A bought drive wheel has a larger bore than the bought gearbox shaft that must turn it. Design the piece between them, for two wheels on a single test vehicle. Distances run outward from the shaft's shoulder, in mm.

- Shaft: 14 h7, 30 long, behind it a 17 collar. Its key is 5 wide and 25 long and stands 2 out of the shaft. An M5 thread in its end takes a screw that pulls the wheel on through a 30 washer.
- Gearbox bracket: the piece starts inside its 40 bore, which ends at 7. From there to 12, screw heads leave a circle of 43.5 free.
- Wheel hub: bore 25 H7, from 18 to 78, with an 8 wide keyway, for a DIN 6885 key 8 x 7 x 32.
- The hub must be clamped endways without play.
- Torque: up to 20 N m, in both directions.
- Wheel load: 220 N, acting at 48.
- The wheel must run true. Dry workshop air.

To run true, bore and outside must share one axis, so spigot, shoulder and 14 mm bore are turned in one chucking from stainless 303.

A collar 34 mm in diameter and 18 mm long bears on the shaft's shoulder and stops the hub. It turns in the bracket's bore with 3 mm to spare all round. The spigot beyond it is 58 mm long, 2 mm shorter than the hub, so the washer presses on the hub and not on the adapter.

The two keys are the tight spot. The wheel key's seat is 4 mm deep and leaves 1.5 mm of wall over the bore. The shaft's keyway reaches 9.3 mm from the axis, deeper than the 8.5 mm at which that seat ends. On the same side they would break into each other, so they lie opposite.

At 20 N m the small key carries 2,860 N on a flank of 20 x 2 mm, or 71 MPa. Its keyway is broached through the full length, and the wheel key's seat is milled.

The model, in build123d:

```python
"""Hub adapter. It takes the gearbox's 14 shaft in an H7 bore, and carries the wheel's 25 H7 hub. Origin: on the shaft's shoulder; z points to the wheel."""

from build123d import *

FLOOR_W = 490
INSIDE = FLOOR_W / 2
HUB_L = 60
TRACK = 572
HUB_IN = (TRACK - HUB_L) / 2
HUB_BORE = 25
WHEEL_KEY, WHEEL_KEY_SEAT = (32, 8, 7), 4  # DIN 6885 A: length, width, height
COLLAR_D, SPIGOT_L = 34, HUB_L - 2  # the adapter ends short of the hub's face, so the washer clamps the hub
SLIP = 0.02  # off the spigot's diameter, for the hub's H7 bore
MOTOR_X = 190
SHAFT_D = 14
SHAFT_L = 30
SHAFT_REACH = 35
SHAFT_KEY = (25, 5, 5)
SHAFT_KEYWAY = 2.3
BRACKET_T = 12
LEAD_IN = 0.5
SEAT_X = INSIDE - BRACKET_T  # gearbox flange
SEAT = SEAT_X - MOTOR_X
SHAFT_END = SEAT + SHAFT_REACH
SHOULDER = SHAFT_END - SHAFT_L
COLLAR_L = HUB_IN - MOTOR_X - SHOULDER
ADAPTER_L = COLLAR_L + SPIGOT_L
WHEEL_KEY_AT = COLLAR_L + HUB_L / 2  # from the shaft's shoulder
X = Vector(1, 0, 0)
Z = Vector(0, 0, 1)
UP = (Align.CENTER, Align.CENTER, Align.MIN)
CUT = Mode.SUBTRACT


def ends(middle, length, margin):
    return (middle - length / 2 + margin, middle + length / 2 - margin)


def block(x, y, z, mode=Mode.ADD):
    """A box between two x, two y and two z."""
    with Locations((min(x), min(y), min(z))):
        Box(abs(x[1] - x[0]), abs(y[1] - y[0]), abs(z[1] - z[0]), align=Align.MIN, mode=mode)


def wheel_key_seat():
    with BuildSketch() as seat:
        SlotOverall(*WHEEL_KEY[:2])
    return seat.sketch


with BuildPart() as adapter:
    Cylinder(COLLAR_D / 2, COLLAR_L, align=UP)
    Cylinder((HUB_BORE - SLIP) / 2, ADAPTER_L, align=UP)
    Hole(SHAFT_D / 2)
    rims = adapter.edges().filter_by(GeomType.CIRCLE)
    chamfer(rims.group_by(Axis.Z)[0] + rims.group_by(Axis.Z)[-1] + rims.group_by(Axis.Z)[1].sort_by(SortBy.RADIUS)[-1:], LEAD_IN)
    block((0, SHAFT_D / 2 + SHAFT_KEYWAY), ends(0, SHAFT_KEY[1], 0), (0, ADAPTER_L), CUT)
    extrude(Plane((WHEEL_KEY_SEAT - HUB_BORE / 2, 0, WHEEL_KEY_AT), x_dir=Z, z_dir=-X) * wheel_key_seat(), WHEEL_KEY_SEAT, mode=CUT)

result = adapter.part
```
